Please design the metal body of a compressor vacuum sensor. It joins a plastic connector to a 1/8-27 NPT port and leads air to a ceramic cell.

Heights run from the underside of the connector's flange, positive toward the port. The flange is 21.3 mm across and 2.4 mm thick, its upper edge rounded to 1.05 mm. It must be held for good without loading the cell. A neck within 16.6 mm rises from it. Below it hang an 18.2 mm skirt and four round-ended ribs at 90°, 2.3 mm wide, 20.8 mm over their tips and 5.8 mm long. The cell is 18 mm across, with its face at 7.6 mm, and seals on a 12 x 2 mm O-ring. A ground wire is pressed against the flange's seat.

Cell and ring push the connector out with up to 410 N at 10 bar. A 150 N side knock lands at -19.4 mm. Air passage at least 2.5 mm; oil mist, -40 to 100 °C; 20,000 a year.

The flange has to be held permanently, so I roll a thin lip over it. The lip is 0.8 mm thick and curls at a mean radius of 1.6 mm, which stretches its skin by 25%. That calls for a brass more ductile than C360. C260 would bear it, but C353 rod does too and cuts freely. I turn the body from 15/16 in hex bar so that the spanner flats come with the stock.

The lip clamps the flange on a ledge, and the cell stays out of that path. The bore steps from 21.6 mm to 18.4 mm there. Four notches, 2.6 mm wide and 6.1 mm deep, take the ribs and stop the connector turning.

The floor lies at 7.8 mm, 0.2 mm clear of the cell. A groove 1.3 mm deep leaves the 2 mm cord 1.5 mm of room, a 25% squeeze. Its inner wall keeps vacuum from drawing the ring inward.

The stud is 10.3 mm long with a 3 mm bore. The knock acts about 36 mm from the port's mouth and gives 82 MPa at the thread root.

CAD program (CadQuery, mm):

```python
"""Body, from the top of its rolled lip toward the port; the flange's underside lies at LEDGE_Z, 3.2 mm."""

from math import radians, tan
import cadquery as cq

INCH = 25.4
EDGE = 0.2
ROOT_R = 0.4
NPT_D = 10.29
NPT_TAPER = 1 / 16
NPT_CONE_L = 5
BODY_AF, BODY_CORNERS_D, BODY_HEX_L, BODY_BEVEL = INCH * 15 / 16, 26.6, 6.6, 15
CUP_D, CUP_L, LIP_D, LIP_R, LIP_LEAN = 23.2, 6.4, 20, 2, 12
STEP_D, STEP_L = 22.2, 0.7
BOSS_D, BOSS_L, STUD_L = 16.2, 1.6, 10.3
LIP_T, FLANGE_T, SEAT_D, SEAT_Z = 0.8, 2.4, 18.4, 11
LEDGE_Z = LIP_T + FLANGE_T  # the lip clamps the housing's flange on this ledge, so that crimp and plug loads pass the cell by
DOGS, DOG_D, DOG_W, NEST_L = 4, 20.8, 2.3, 1.2  # dogs take a twist of the plug, and their tips centre the cell
MOULD_PLAY = 0.3  # round the housing's flange and dogs in the body
WELL_D, WELL_DEPTH, PASSAGE_D, STUD_CHAMFER = 10, 0.8, 3, 0.8
CELL_RING_D = 12
GROOVE_W = 2.6
GROOVE_DEPTH = 1.3
CELL_LIFT = 0.2  # the O-ring, squeezed by 25%, holds the cell against the skirt and this far off the brass
CUP_BORE = CUP_D - 2 * LIP_T
STEP_Z = CUP_L + BODY_HEX_L
BOSS_Z = STEP_Z + STEP_L
STUD_Z = BOSS_Z + BOSS_L
BODY_L = STUD_Z + STUD_L
BASE_T = 2.6
DIAPHRAGM_T = 0.38
GAP = 0.015
LIP_AT = 18.2
FLANGE_Z = LIP_AT + LIP_T
SKIRT_Z = FLANGE_Z + FLANGE_T
SEAT_AT = LIP_AT + SEAT_Z
DIAPHRAGM_AT = SEAT_AT - CELL_LIFT - DIAPHRAGM_T
BASE_AT = DIAPHRAGM_AT - GAP - BASE_T
DOG_L = BASE_AT + NEST_L - SKIRT_Z
NOTCH_L = DOG_L + MOULD_PLAY
BODY_TURN = 30
LUG_TURN = 33


def section(corners):
    """A closed outline; a third number rounds its corner."""
    points = [c[:2] for c in corners]
    sketch = cq.Sketch().polygon(points + points[:1])
    for x, y, radius in (c for c in corners if len(c) == 3):
        sketch = sketch.reset().vertices(cq.selectors.NearestToPointSelector((x, y, 0))).fillet(radius)
    return sketch.reset()


def body_outside():
    """From the stud's tip to the cup."""
    bevel = (BODY_CORNERS_D - STEP_D) / 2 * tan(radians(BODY_BEVEL))
    tip_r = (NPT_D - (NPT_CONE_L - STUD_CHAMFER) * NPT_TAPER) / 2
    return [(tip_r - STUD_CHAMFER, BODY_L), (tip_r, BODY_L - STUD_CHAMFER), (NPT_D / 2, BODY_L - NPT_CONE_L),
            (NPT_D / 2, STUD_Z, ROOT_R), (BOSS_D / 2, STUD_Z, EDGE), (BOSS_D / 2, BOSS_Z, ROOT_R),
            (STEP_D / 2, BOSS_Z, EDGE), (STEP_D / 2, STEP_Z), (BODY_CORNERS_D / 2, STEP_Z - bevel),
            (BODY_CORNERS_D / 2, CUP_L)]


def body_inside():
    """From the foot of the thin wall over the ledge and the cup's floor to the edge of the well."""
    return [(CUP_BORE / 2, LEDGE_Z), (SEAT_D / 2, LEDGE_Z, ROOT_R), (SEAT_D / 2, SEAT_Z), (WELL_D / 2, SEAT_Z)]


def dogs(z, length, play=0, turn=0):
    """Round-ended ribs that stand out from the skirt; with play, the notches that take them."""
    return (
        cq.Workplane("XY", origin=(0, 0, z))
        .polarArray(DOG_D / 2 - DOG_W, 180 / DOGS + turn, 360, DOGS)
        .slot2D(2 * DOG_W + play, DOG_W + play)
        .extrude(length)
    )


lip = [(CUP_D / 2, CUP_L), (CUP_D / 2, 0, LIP_R), (SEAT_D / 2, 0), (SEAT_D / 2, LIP_T),
       (CUP_BORE / 2, LIP_T, LIP_R - LIP_T)]
well = [(WELL_D / 2, SEAT_Z + WELL_DEPTH), (PASSAGE_D / 2, SEAT_Z + WELL_DEPTH), (PASSAGE_D / 2, BODY_L)]

turned = (
    cq.Workplane("XZ")
    .placeSketch(section(body_outside() + lip + body_inside() + well))
    .revolve(360, (0, 0, 0), (0, 1, 0))
)
body = (
    cq.Workplane("XY")
    .polygon(6, BODY_AF, circumscribed=True)
    .extrude(BODY_L)
    .rotate((0, 0, 0), (0, 0, 1), 30)
    .intersect(turned)
)

# the opening that the rolled lip leaves
opening = cq.Workplane("XY").circle(LIP_D / 2).extrude(LIP_R, taper=LIP_LEAN)

# O-ring groove; its inner wall holds the ring against vacuum
groove = (
    cq.Workplane("XY", origin=(0, 0, SEAT_Z))
    .circle(CELL_RING_D / 2 + GROOVE_W)
    .circle(CELL_RING_D / 2)
    .extrude(GROOVE_DEPTH)
)

body = body.cut(opening).cut(groove).cut(dogs(LEDGE_Z, NOTCH_L, MOULD_PLAY, LUG_TURN - BODY_TURN))

result = body
```
